A toy's gear motor stands upright between two of these plates, one on each flat side, and they carry its 31 g and its stall torque of 0.039 N m into the frame. From the middle of the plate's foot, with y along the frame and z up, the motor has a 7.2 mm shaft boss at (0, 56), a 4 mm peg at (0, 45) on one side only, and 3 mm through holes at (±8.75, 35.4). A strap hook stands 1.2 mm out of each side at z 22 to 26. The floor plate has slots of 2.8 x 12.2 mm, 2.5 mm deep, at y ±18 and a 2 mm wood screw at y 0. The rear deck slopes at 60° from (0, 95.3), with the same slot 34 mm down it and a screw at 44 mm. Both screws reach 7.6 mm in. The motor warms up and needs air. Yearly need: 10,000, one shape for both sides.

One symmetrical shape in laser-cut 2.5 mm plywood serves both sides, so each plate has the peg hole and tabs on both slopes.

The boss sits in a 7.5 mm hole, the peg in 4.5 mm, and M2.5 screws clamp the motor through 2.9 mm holes. At stall the two screws, 17.5 mm apart, see 39 / 17.5 = 2.2 N each, which is little for this ply. A window of 20 x 14 mm, centred 22 mm up, clears the strap hook and airs the motor.

The foot is 48 mm wide and ends level with its two tabs. Slits of 1.3 x 8.2 mm in the edges take the wood screws. The sides narrow to a waist above the foot, then step out to a shoulder that meets the deck. I start that shoulder 5 mm below the deck screw and slant it, so that about 7 mm of wood remains beside the slit's root and the screw doesn't split it off.

The model, in CadQuery:

```python
"""Motor cheek, drawn flat from the middle of its foot: x here is the frame's y, and y is the frame's z."""

import math
import cadquery as cq

SIDES = (-1, 1)
PLY = 2.5
TAB = 12
TAB_LEAD = 0.5
NOTCH_WIDTH, NOTCH_DEPTH = 1.3, 8.2         # a notch in a plate's edge, whose flanks take a screw's thread
TRIANGLE = 110
SLOPE = 60
APEX = TRIANGLE * math.sin(math.radians(SLOPE))
SHAFT_HEIGHT = 56
SHAFT = (0, SHAFT_HEIGHT, 0)
PANEL_RADIUS = 2.5
CHEEK_FOOT = 48
CHEEK_TAB_Y = (CHEEK_FOOT - TAB) / 2
CHEEK_TOP_AT = 25.5
CHEEK_TAB_AT = 34
CHEEK_SCREW_AT = 44
CHEEK_SHOULDER_AT = 49
CHEEK_WAIST, CHEEK_WAIST_AT = 12, 53                # how far the waist lies inside the slope, and where
BOSS_SEAT, PEG_HOLE = 7.5, 4.5
CAN_WINDOW, CAN_WINDOW_HEIGHT, CAN_WINDOW_Z = 20, 14, 22        # clears the strap's hook and airs the motor
BOLT_HOLE = 2.9
NOSE = 11.2
MOUNT_PITCH = 17.5
MOUNT_FROM_NOSE = 31.8
MOUNTS = [(side * MOUNT_PITCH / 2, NOSE - MOUNT_FROM_NOSE) for side in SIDES]
PEG_Z = -11


def on_slope(at, side=1, out=0):
    """A place on one of the two slopes that fall from (0, APEX), "at" down from there: x runs along the slope, y out of it."""
    return cq.Location((0, APEX, 0), (0, 0, 1), -side * SLOPE) * cq.Location((side * at, out, 0))


def tab():
    """A tab that stands on the x axis, with a lead-in at both corners."""
    return (
        cq.Workplane("XY")
        .box(TAB, PLY, PLY, centered=(True, False, False))
        .edges("|Z and >Y")
        .chamfer(TAB_LEAD)
    )


tongue = tab().val()
corners = [(CHEEK_FOOT / 2, 0)] + [
    place.toTuple()[0][:2]
    for place in (on_slope(CHEEK_WAIST_AT, out=-CHEEK_WAIST), on_slope(CHEEK_SHOULDER_AT), on_slope(CHEEK_TOP_AT))
]
cheek = (
    cq.Workplane("XY")
    .polyline(corners + [(-x, y) for x, y in reversed(corners)])
    .close()
    .extrude(PLY)
)
for side in SIDES:
    foot = cq.Location((side * CHEEK_TAB_Y, 0, 0), (0, 0, 1), 180)
    for place in (foot, on_slope(CHEEK_TAB_AT, side)):
        cheek = cheek.union(cq.Workplane(obj=tongue.moved(place)))

# Notches for the floor plate's screw and for the deck's
notch = cq.Workplane("XY").box(NOTCH_WIDTH, 2 * NOTCH_DEPTH, PLY, centered=(True, True, False)).val()
for place in (cq.Location((0, 0, 0)), *[on_slope(CHEEK_SCREW_AT, side) for side in SIDES]):
    cheek = cheek.cut(cq.Workplane(obj=notch.moved(place)))

# Seat of the TT gear motor: shaft boss, peg and mounting holes
seat = cq.Workplane("XY", origin=SHAFT)
cheek = (
    cheek
    .cut(seat.circle(BOSS_SEAT / 2).extrude(PLY))
    .cut(seat.center(0, PEG_Z).circle(PEG_HOLE / 2).extrude(PLY))
    .cut(seat.pushPoints(MOUNTS).circle(BOLT_HOLE / 2).extrude(PLY))
)
window = (
    cq.Workplane("XY", origin=(0, CAN_WINDOW_Z, 0))
    .box(CAN_WINDOW, CAN_WINDOW_HEIGHT, PLY, centered=(True, True, False))
    .edges("|Z")
    .fillet(PANEL_RADIUS)
)
cheek = cheek.cut(window)

result = cheek
```
